A toy robot wears a black visor that a child flips up and down over its face. It turns about the line through the ears, on two pins fixed in the visor, 4 mm across where they sit in it. The helmet's ear faces are 16.5 mm from the middle. Angles count upward from straight ahead: a chin stop stands at -15 degrees and a nape stop at 175 degrees, and the visor must travel 75 degrees between them. A tab on the brow, 6.8 mm wide, rises to 18.7 mm from the axis and must pass underneath. So must the sill below the face window, which reaches 19.3 mm from the axis at the chin stop. Nothing may rise more than 21 mm above the axis. Friction on the pins holds the visor at about 20 mN m, and it will be knocked in falls. We make 200,000 robots a year, each with one.

The stops leave 190 degrees, and 75 of those are travel, so the visor spans 115 degrees. Its own two edges then meet the stops, and it needs no extra lugs.

The shell is a surface turned about the ears' axis, so the gap over any place on the head doesn't change as it turns. Outside it has a radius of 20.6 mm at the middle. With a 1.3 mm wall the inside is at 19.3 mm, 0.6 mm over the brow tab there and about 0.4 mm at the tab's sides. Over the sill at the chin stop that alone would leave no gap, and the visor's lower edge would rub there as it closes. So that edge's inner corner is bevelled, 0.5 mm deep and 1 mm up the wall, which leaves over 0.2 mm. The bevel takes only the middle, nearly 12 mm, as the face falls away from the shell further out; 0.8 mm of the wall still meets the stop there. Turning the visor takes about 20 mN m / 20 mm = 1 N at its edge.

At each side a disc 11 mm across, from 16.6 to 20 mm out, gives the pin a long seat in a 4.06 mm eye. The discs' inner faces run 0.1 mm off the helmet's.

ABS takes knocks and glues well to the pins. The eyes lie across the mould's opening, so a slide on each side forms an ear with its eye.

CAD program (CadQuery, mm):

```python
"""Visor."""

import math
import cadquery as cq

VISOR = [(17.9, 3), (17.6, 9.5), (15.6, 14.4), (11.2, 18.2), (6, 20), (0, 20.6)]  # x, radius
VISOR_EDGES = (60, 175)
VISOR_WALL = 1.3
EDGE_BEVEL = (0.5, 3)  # clears the sill below the face window: depth, degrees up the wall (1 mm)
EAR_X = (16.6, 20)
EAR_D = 11
EAR_PIN_D = 4


def sin(angle):
    return math.sin(math.radians(angle))


def cos(angle):
    return math.cos(math.radians(angle))


def both(points):
    """An outline from its right half."""
    return [*points, *[(-x, y) for x, y in reversed(points) if x]]


def inset(points, by):
    """The outline with every side moved inward."""
    following = [*points[1:], points[0]]
    turn = math.copysign(1, sum(a[0] * b[1] - a[1] * b[0] for a, b in zip(points, following)))
    moved = []
    for a, p, b in zip([points[-1], *points], points, following):
        u = cq.Vector(p[0] - a[0], p[1] - a[1]).normalized()
        v = cq.Vector(b[0] - p[0], b[1] - p[1]).normalized()
        way = cq.Vector(-u.y - v.y, u.x + v.x) * (turn * by / (1 + u.dot(v)))
        moved.append((p[0] + way.x, p[1] + way.y))
    return moved


def turned(profile):
    """A profile of (x, radius) revolved about the axis of the ears."""
    return cq.Workplane("XY").polyline(profile).close().revolve(360, (0, 0), (1, 0))


def ray(angle, radius):
    """(y, z) of a point so many degrees up from straight ahead of the ears."""
    return -radius * cos(angle), radius * sin(angle)


def visor_shell(wall=0.0):
    """The whole surface of revolution about the ears."""
    points = inset(both(VISOR), wall)
    return (
        cq.Workplane("XY")
        .moveTo(points[0][0], 0)
        .lineTo(*points[0])
        .spline(points[1:], includeCurrent=True)
        .lineTo(points[-1][0], 0)
        .close()
        .revolve(360, (0, 0), (1, 0))
    )


def visor_sector():
    """The visor is drawn with its middle on +z."""
    half = (VISOR_EDGES[1] - VISOR_EDGES[0]) / 2
    points = [(0, 0), *(ray(90 + half * k, 70) for k in (-1, 0, 1))]
    return cq.Workplane("YZ").polyline(points).close().extrude(50, both=True)


def edge_bevel():
    """What the bevel takes off the inner corner of the lower edge, at its middle; drawn a little past the edge and into the room."""
    (depth, rise), lower, wires = EDGE_BEVEL, 90 - (VISOR_EDGES[1] - VISOR_EDGES[0]) / 2, []
    for k in (-0.2, 1.2):
        angle = lower + k * rise
        start, middle, end = inset(both(VISOR), VISOR_WALL - depth * (1 - k))[4:-4]
        # x along the ears, y outward along the ray
        plane = cq.Plane((0, 0, 0), (1, 0, 0), (0, -sin(angle), -cos(angle)))
        wires.append(
            cq.Workplane(plane)
            .moveTo(*start)
            .threePointArc(middle, end)
            .lineTo(end[0], 17)
            .lineTo(start[0], 17)
            .close()
            .val()
        )
    return cq.Workplane(obj=cq.Solid.makeLoft(wires, True))


x, r = VISOR[3]
groove = turned([(x - 0.15, r - 0.35), (x - 1, r + 0.9), (x + 1.2, r + 0.2)])
ear = turned([
    (EAR_X[0], 0),
    (EAR_X[0] + 0.15, EAR_D / 2),
    (EAR_X[1] - 0.6, EAR_D / 2),
    (EAR_X[1], EAR_D / 2 - 0.6),
    (EAR_X[1], 0),
])
visor_eyes = cq.Workplane("YZ").circle((EAR_PIN_D + 0.06) / 2).extrude(EAR_X[1] + 1, both=True)

result = (
    visor_shell()
    .cut(visor_shell(VISOR_WALL))
    .intersect(visor_sector())
    .cut(edge_bevel())
    .cut(groove.mirror("YZ", union=True))
    .union(ear.mirror("YZ", union=True))
    .cut(visor_eyes)
)
```
